At the top of a syringe pump's screw drive, one piece holds the ends of the screw and of two guide shafts. It also stops the carriage. x is from the centre line, y back from the panel's front, z up from the plane where the carriage must stop.

- Guide shafts: 8 mm, at x ±15, y 18.5, ending at z 8.3. They set this piece's position and must be locked.
- Screw: at y 15.5, 5 mm journal from z -0.5 to 6, in a 5 x 11 x 5 bearing. It must be free to grow lengthwise.
- Upright: rear face at y 11, M4 threads at x ±15, z 13.8, and a window 21 wide up to z 22.8.
- Circuit board at x 25.
- Loads: 170 N fore and aft from the shafts; 600 N upward if the carriage runs into it.
- 800 a year.

Three bores have to agree with the same three at the foot of the drive, so the bearing seat and both shaft seats are bored in one set-up from the underside. The piece is milled from 6061-T6 bar and anodised.

The bearing reaches forward to y 10, but the upright's face is at y 11. A tongue 15 mm wide therefore runs into the upright's window, to y 7.5, and keeps metal round the seat.

The seat is 10.985 mm, a light press on the outer ring. A 9 mm relief goes 7.5 mm deep and keeps clear of the screw's end, so the screw can grow by 0.5 mm before its shoulder meets the bearing.

The shaft seats are blind, 8.3 mm deep. An M3 set screw from each side locks its shaft at z 4. Two counterbored M4 holes go through from the rear to the upright. The flat underside is the stop. At 49 mm wide the piece clears the board by 0.5 mm.

The model, in CadQuery:

```python
"""Upper support. It takes its place from the guide shafts and is then screwed to the upright. Its top is closed; its underside is the upper hard stop."""

import cadquery as cq

LEAD = 0.3  # lead-in chamfer of bores and spigots
CLEAR = {2: 2.2, 2.5: 2.7, 3: 3.4, 4: 4.5}
COUNTERBORE = {2.5: 4.8, 3: 6, 4: 7.5}
PLATE_T = 3
BASE_TOP = 23.5
BLOCK_BACK = 25
STROKE_UP = 20
TOP_OVERTRAVEL = 0.2
SCREW_Y = 15.5
TOP_BEARING = (5, 11, 5, 6.9)  # 685
TOP_SEAT_D = 10.985
TOP_RELIEF_D = 9
TOP_RELIEF_L = 7.5
SHAFT_D, SHAFT_L, SHAFT_SET_AT = 8, 139, 4
SHAFTS = [(s * 15, 18.5) for s in (-1, 1)]
CARRIAGE_Z, CARRIAGE_H = 80.5, 53.5
UPRIGHT_T = 8
UPRIGHT_BACK = PLATE_T + UPRIGHT_T
SUPPORT_Z = CARRIAGE_Z + CARRIAGE_H + STROKE_UP + TOP_OVERTRAVEL
SHAFT_SEAT = BASE_TOP + SHAFT_L - SUPPORT_Z
SUPPORT_W, SUPPORT_H, TONGUE_W, TONGUE_FRONT, SUPPORT_SEAT = 49, 19, 15, 7.5, 4.5
SUPPORT_SCREWS = [(s * 15, 168) for s in (-1, 1)]


def mirrored(right):
    """A closed outline from its right half."""
    return right + [(-x, y) for x, y in reversed(right)]


def bore(profile):
    """A turned cutter from (radius, z) points, upright on the origin."""
    return cq.Workplane("XZ").polyline(profile).close().revolve(360, (0, 0), (0, 1))


SUPPORT_OUTLINE = mirrored([(TONGUE_W / 2, TONGUE_FRONT), (TONGUE_W / 2, UPRIGHT_BACK), (SUPPORT_W / 2, UPRIGHT_BACK), (SUPPORT_W / 2, BLOCK_BACK)])

# body, with the roots of the tongue, its front corners and the back corners rounded
part = (
    cq.Workplane("XY")
    .polyline(SUPPORT_OUTLINE)
    .close()
    .extrude(SUPPORT_H)
    .edges(cq.selectors.BoxSelector((-TONGUE_W / 2 - 1, UPRIGHT_BACK - 1, 1), (TONGUE_W / 2 + 1, UPRIGHT_BACK + 1, SUPPORT_H - 1)))
    .fillet(2.6)
    .edges("|Z and <Y")
    .fillet(0.6)
    .edges("|Z and >Y")
    .fillet(1)
)

# bearing seat and relief, ending in the drill's point
bearing_bore = bore([
    (0, 0),
    (TOP_SEAT_D / 2 + LEAD, 0),
    (TOP_SEAT_D / 2, LEAD),
    (TOP_SEAT_D / 2, TOP_BEARING[2]),
    (TOP_RELIEF_D / 2, TOP_BEARING[2]),
    (TOP_RELIEF_D / 2, TOP_RELIEF_L),
    (0, TOP_RELIEF_L + 0.3 * TOP_RELIEF_D),
])
part = part.cut(bearing_bore.translate((0, SCREW_Y, 0)))

# shaft bores, each with a tapped M3 hole from the side
shaft_bore = bore([
    (0, 0),
    (SHAFT_D / 2 + LEAD, 0),
    (SHAFT_D / 2, LEAD),
    (SHAFT_D / 2, SHAFT_SEAT),
    (0, SHAFT_SEAT),
])
for side, (x, y) in zip((-1, 1), SHAFTS):
    set_screw = cq.Workplane("YZ", origin=(x, y, SHAFT_SET_AT)).circle(3 / 2).extrude(side * SUPPORT_W / 2 - x)
    part = part.cut(shaft_bore.translate((x, y, 0))).cut(set_screw)

# screws to the upright
part = (
    part.faces(">Y")
    .workplane(origin=(0, BLOCK_BACK, 0))
    .pushPoints([(x, z - SUPPORT_Z) for x, z in SUPPORT_SCREWS])
    .cboreHole(CLEAR[4], COUNTERBORE[4], SUPPORT_SEAT)
)

result = part
```
